Three planetary stages in a gripper's reducer share one internal gear. Heights are from its open mouth, in mm.

- Planets: 16 teeth, module 0.3, 20 deg, shift 0.25, on a 4.8 orbit radius; 4 wide, starting at 0, 6.7 and 13.4. Each stage has a 15-tooth sun and must give 4.2:1.
- Carriers 13.5 across turn between the planets and go in from the mouth.
- The steel housing's bore is 17.2 up to 14.4, then 17.0 from 14.7 to a shoulder at 20.7, where it narrows to 10.6.
- A bearing sits on the thin housing wall outside, at 9.7 to 13.7; its seat must stay round.
- The gear must not turn in the housing under 2 N m, in either direction.
- Grease lubricated, 0 to 40 C.
- Quantity: 1,500 a year.

A ratio of 4.2 with a 15-tooth sun needs 48 teeth. The housing narrows to 10.6 at its shoulder, which no broach for these teeth could pass, so they could not be broached in place. As a separate sleeve the gear is open at both ends, and one broach cuts all three stages in line. It is 42CrMo4, bought quenched and tempered, then turned, knurled and bored in one chucking.

The sleeve is 20.7 mm long with a 14.1 mm bore at the tooth tips, which passes the carriers with 0.3 mm all round. A knurled band 4 mm long and 17.225 mm across grips the housing's mouth; 2 N m there is 2,000 / 8.6 = 233 N round the rim. The rest is 17.025 mm, which presses only in the narrower top bore. Between them it stands 0.09 mm clear of the housing, so the bearing's seat is not pushed out. The wall behind the tooth roots is 0.86 mm.

The model, in build123d:

```python
"""Ring gear. Broached through, and pressed into the reducer housing up to the web; its knurled band takes the torque. z = 0 is its mouth."""

import math
from build123d import *

EDGE = 0.3
PRESSURE_ANGLE, BACKLASH = 20, 0.03
RING = (0.3, 48, 0.25, 14.1)
RING_ROOT_D = 15.3
WEB_Z = 131.5
RING_SEAT, RING_BAND = (17, 6), (17.2, 4)  # diameter and length of the ring gear's two seats, either side of the lower main bearing
PLANET_W = 4
CARRIER_T = 2.5
FLOAT = 0.1
STAGE_H = PLANET_W + CARRIER_T + 2 * FLOAT
OUTPUT_Z = 128.3  # underside of the last carrier
CARRIER_Z = [OUTPUT_Z - k * STAGE_H for k in (2, 1, 0)]
PLANET_Z = [z - FLOAT - PLANET_W for z in CARRIER_Z]
RING_Z = PLANET_Z[0]  # lower end of the housing
PRESS = 0.025  # interference of the small pressed gears


def polar(r, degrees):
    return r * math.cos(math.radians(degrees)), r * math.sin(math.radians(degrees))


def flank(gear, r0, r1, backlash):
    """Points (radius, degrees from the tooth's middle) of an involute flank."""
    module, teeth, shift, _ = gear
    angle = math.radians(PRESSURE_ANGLE)
    base = module * teeth / 2 * math.cos(angle)
    half = (math.pi / 2 + 2 * shift * math.tan(angle) - backlash / module) / teeth + math.tan(angle) - angle
    t0, t1 = (math.sqrt(max((r / base) ** 2 - 1, 0)) for r in (r0, r1))
    rolls = [math.sqrt(t0**2 + (t1**2 - t0**2) * (k / 4) ** 1.5) for k in range(5)]
    return [(base * math.hypot(1, t), math.degrees(half - t + math.atan(t))) for t in rolls]


def toothed(gear, root_d=None, tip_d=None, backlash=BACKLASH):
    """The outline of a spur gear, with a tooth on +x."""
    module, teeth, shift, tip = gear
    root, tip = (root_d or module * (teeth + 2 * shift - 2.5)) / 2, (tip_d or tip) / 2
    points, step = flank(gear, root, tip, backlash), 360 / teeth
    (start, foot), crest = points[0], points[-1][1]
    with BuildSketch() as outline:
        with BuildLine():
            for a in (k * step for k in range(teeth)):
                for s in (-1, 1):
                    Spline([polar(r, a + s * w) for r, w in points])
                    if start > root + 0.001:
                        Line(polar(root, a + s * foot), polar(start, a + s * foot))
                ThreePointArc(polar(tip, a - crest), polar(tip, a), polar(tip, a + crest))
                ThreePointArc(polar(root, a + foot), polar(root, a + step / 2), polar(root, a + step - foot))
        make_face()
    return outline.sketch


def lathe_section(*points):
    """Half the section of a turned piece, from (diameter, z); a third number chamfers that corner."""
    with BuildSketch() as section:
        with BuildLine():
            Polyline([(p[0] / 2, p[1]) for p in points], close=True)
        make_face()
        for d, z, size in (p for p in points if len(p) == 3):
            chamfer(section.vertices().sort_by_distance((d / 2, z))[0], size)
    return Plane.XZ * section.sketch


def ring_teeth():
    """The section of the ring gear's broach."""
    return toothed(RING, RING[3] - 2 * FLOAT, RING_ROOT_D, -BACKLASH)


length, seat, band = WEB_Z - RING_Z, RING_SEAT[0] + PRESS, RING_BAND[0] + PRESS
with BuildPart() as gear:
    revolve(lathe_section((RING[3], 0, EDGE), (band, 0), (band, RING_BAND[1]), (seat, RING_BAND[1] + EDGE), (seat, length, EDGE), (RING[3], length)), Axis.Z)
    extrude(ring_teeth(), amount=length, mode=Mode.SUBTRACT)

result = gear.part
```
